- Keeps loose leads off a spinning encoder disc in a closed chamber.
- Datum: top face of the encoder board, on the disc's axis.
- Disc: 16 mm across, from 1.9 to 2.4 mm; its hub and screw reach 8.5 mm. Up to 1,000 rpm.
- Fixing points: x ±13 mm, over M2.5 threads below the 1.6 mm board.
- Between these points 1.4 mm above the board must stay free for its components.
- A plug header begins 11.5 mm from the axis on one side.
- The chamber's cover lies 14.7 mm above the board, and leads loop in between.
- Load: the light push of the leads. Up to about 80 °C, dry.
- Needed: 5,000 a year.

A round cap is enough, moulded in glass-filled nylon: it insulates, bears the heat and stays stiff with a 1.2 mm wall.

The skirt has 8.9 mm inside radius at its mouth, which clears the disc by 0.9 mm, and 10.1 mm outside, which stays 1.4 mm short of the header. The roof's inside lies at 9.2 mm, 0.7 mm over the hub's screw. With its top at 10.4 mm the hood leaves 4.3 mm under the cover for leads.

Two ears reach out to the fixing points and stand on feet 1.4 mm high, so the skirt passes over the components. Holes of 2.9 mm let the screws that hold the board clamp the hood too. A draft of 1.5 degrees and a parting line on the skirt's edge allow a plain two-plate mould.

CAD program (build123d, mm):

```python
"""Encoder hood. Stands on the encoder board by two feet; its skirt passes over the board's parts."""

import math
from build123d import *

CAST_R = 1
ENCODER_HOLES = 26
HOOD_R, HOOD_WALL, HOOD_LIFT, HOOD_H = 10.1, 1.2, 1.4, 10.4  # keeps the leads off the disc
HOOD_EAR_W, HOOD_HOLE_D, HOOD_DRAFT = 5.6, 2.9, 1.5


def lean(length, degrees):
    return length * math.tan(math.radians(degrees))


def outline(corners):
    """A sketch through corners (x, y, radius)."""
    with BuildSketch() as sketch:
        Polygon(*[c[:2] for c in corners], align=None)
        for radius in sorted({c[2] for c in corners} - {0}):
            fillet([v for v in sketch.vertices() if any(r == radius and math.hypot(v.X - x, v.Y - y) < 1e-4 for x, y, r in corners)], radius)
    return sketch.sketch


def section(corners):
    """A half section for a revolve about z, through corners (r, z, radius)."""
    return Plane.XZ * outline(corners)


ENCODER_SCREWS_AT = [(ENCODER_HOLES / 2, 0), (-ENCODER_HOLES / 2, 0)]

with BuildPart() as hood:
    with BuildSketch(Plane.XY.offset(HOOD_LIFT)):
        Circle(HOOD_R)
    extrude(amount=HOOD_H - HOOD_LIFT, taper=HOOD_DRAFT)
    fillet(hood.edges().sort_by(Axis.Z)[-1], CAST_R + HOOD_WALL)
    with BuildSketch(Plane.XY.offset(HOOD_LIFT)):  # ears
        SlotCenterToCenter(ENCODER_HOLES, HOOD_EAR_W)
    extrude(amount=HOOD_WALL, taper=HOOD_DRAFT)
    with BuildSketch(Plane.XY.offset(HOOD_LIFT)), Locations(*ENCODER_SCREWS_AT):  # feet
        Circle(HOOD_EAR_W / 2)
    extrude(amount=-HOOD_LIFT, taper=HOOD_DRAFT)
    mouth, roof = HOOD_R - HOOD_WALL, HOOD_H - HOOD_WALL
    revolve(section([(0, HOOD_LIFT, 0), (mouth, HOOD_LIFT, 0), (mouth - lean(roof - HOOD_LIFT, HOOD_DRAFT), roof, CAST_R), (0, roof, 0)]), Axis.Z, mode=Mode.SUBTRACT)
    with Locations(*ENCODER_SCREWS_AT):
        Hole(HOOD_HOLE_D / 2)

result = hood.part
```
